One block must join the air parts that fill a bottle and fire it. The datum is a point on the deck's top; x right, y rear.

- Deck: 17 mm holes at (10, 19.5), to the firing cylinder, and (55, 37), to the bottle; M4 threads at (24, 48) and (44, 20). A rail 13 mm high starts at y = 59.
- Fill valve: M12 x 1 cartridge, 7 mm seal bore to 18.5 deep; inlet at its side, 10 deep, outlet at its nose.
- Fire valve: M12 x 1, bores of 9 to 21.5 and 7 to 28.5 deep; inlet at its nose, cylinder 19.5 deep, exhaust 10.5.
- Coils are 20 mm across.
- G1/8: supply from the rear (14 mm hexagon), both outlets, and a pressure switch, sensor and relief valve on the bottle's side. M5: silencer.
- 7 bar, dry air; 100 a year.

The block is 66 x 55 x 32 mm of 6061 flat bar, sawn, faced where the valves seal, and drilled from five sides.

The two valves cross. The fire valve enters from the front at x = 10 and the fill valve from the left at y = 37. One drilling from the rear then passes the fill valve's side inlet and ends at the fire valve's nose, so it feeds both.

From the fill valve's nose a 6 mm gallery runs right to the bottle's outlet. Switch and sensor join it from the front and the relief valve from above, so all three see the bottle's side. The fire valve's cylinder port drops straight through the deck, and its exhaust goes up to the silencer.

All horizontal bores lie 21 mm above the deck. With a flat turned down, the supply fitting's hexagon then clears the rail by 1 mm.

Every edge that an O-ring passes has a lead-in cone, so the rings aren't cut. Two M4 screws sit in counterbores, clear of the gallery.

The part in CadQuery (millimetres):

```python
"""Manifold. Supply comes in at the back and feeds the fill valve's ring and the fire valve's nose. The long gallery joins fill valve, pressure switch, sensor, relief valve and bottle.
The fire valve's middle ring leads down to the cylinder, and its outer ring up to the silencer."""

import math
import cadquery as cq

CLEAR = {3: 3.4, 4: 4.5, 5: 5.5, 6: 6.6, 8: 9}
G18 = 9.73
G18_DRILL = 8.8
G18_DEPTH = 8
G18_HOLE = 10
MANIFOLD_SIZE = (66, 55, 32)
GALLERY_Z = 21
GALLERY_Y = 37
GALLERY_BORE = 6
GALLERY_D = 4
FIRE_X, SWITCH_X, SENSOR_X, EXHAUST_Y, OUTLET_Y, EXHAUST_TAP = 10, 33, 55, 10.5, 19.5, 7.5
MANIFOLD_SCREWS, MANIFOLD_SINK, RELIEF_HOLE = [(24, 48), (44, 20)], 6, 15
OUTLETS = [(FIRE_X, OUTLET_Y), (SENSOR_X, GALLERY_Y)]  # to the cylinder and to the bottle
VALVE_THREAD = 12
VALVE_TAP = 7.5
VALVE_ROOM = 13
FILL_LANDS, FIRE_LANDS, RING_LEAD = [(7, 18.5)], [(9, 21.5), (7, 28.5)], 0.5  # their reamed bores (diameter, depth)
AIR_PORT = [(G18, G18_DEPTH), (G18_DRILL, G18_HOLE)]


def drill(body, mouth, *bores):
    """The body with bores (diameter, depth) that go in from the mouth, a workplane that faces outwards."""
    for d, depth in bores:
        body = body.cut(mouth.circle(d / 2).extrude(-depth, combine=False))
    return body


def valve_cavity(lands):
    """The cavity's room, from its mouth at the origin down; each land's drill goes 1 deeper than its reamer."""
    steps = [(VALVE_THREAD, VALVE_TAP, VALVE_THREAD - 1, VALVE_ROOM)]
    steps += [(d, depth, d - 0.2, depth + 1) for d, depth in lands]
    lead = RING_LEAD / math.tan(math.radians(30))  # lead-in cones of 30 degrees
    points, top = [(0, 0)], 0
    for d, depth, drill_d, bottom in steps:
        points += [
            (d / 2 + RING_LEAD, -top),
            (d / 2, -top - lead),
            (d / 2, -depth),
            (drill_d / 2, -depth),
            (drill_d / 2, -bottom),
        ]
        top = bottom
    points.append((0, -top))
    return cq.Workplane("XZ").polyline(points).close().revolve(360, (0, 0, 0), (0, 1, 0))


length, width, height = MANIFOLD_SIZE
block = cq.Workplane("XY").box(length, width, height, centered=False)

# fill valve and the long gallery
fill = valve_cavity(FILL_LANDS).rotate((0, 0, 0), (0, 1, 0), -90)
block = block.cut(fill.translate((0, GALLERY_Y, GALLERY_Z)))
block = drill(block, cq.Workplane("ZY", origin=(0, GALLERY_Y, GALLERY_Z)), (GALLERY_BORE, SENSOR_X - 1))

# fire valve
fire = valve_cavity(FIRE_LANDS).rotate((0, 0, 0), (1, 0, 0), 90)
block = block.cut(fire.translate((FIRE_X, 0, GALLERY_Z)))

# supply
supply = cq.Workplane("ZX", origin=(FIRE_X, width, GALLERY_Z))
block = drill(block, supply, *AIR_PORT, (GALLERY_D, width - FIRE_LANDS[-1][1]))

# pressure switch and sensor
for x in (SWITCH_X, SENSOR_X):
    block = drill(block, cq.Workplane("XZ", origin=(x, 0, GALLERY_Z)), *AIR_PORT, (GALLERY_D, GALLERY_Y))

# silencer and relief valve
block = drill(block, cq.Workplane("XY", origin=(FIRE_X, EXHAUST_Y, height)), (5, EXHAUST_TAP))
block = drill(block, cq.Workplane("XY", origin=(SENSOR_X, GALLERY_Y, height)), *AIR_PORT, (G18_DRILL, RELIEF_HOLE))

for x, y in OUTLETS:
    block = drill(block, cq.Workplane("YX", origin=(x, y, 0)), *AIR_PORT, (GALLERY_D, GALLERY_Z))

for x, y in MANIFOLD_SCREWS:
    block = drill(block, cq.Workplane("XY", origin=(x, y, height)), (8, MANIFOLD_SINK), (CLEAR[4], height))

result = block
```
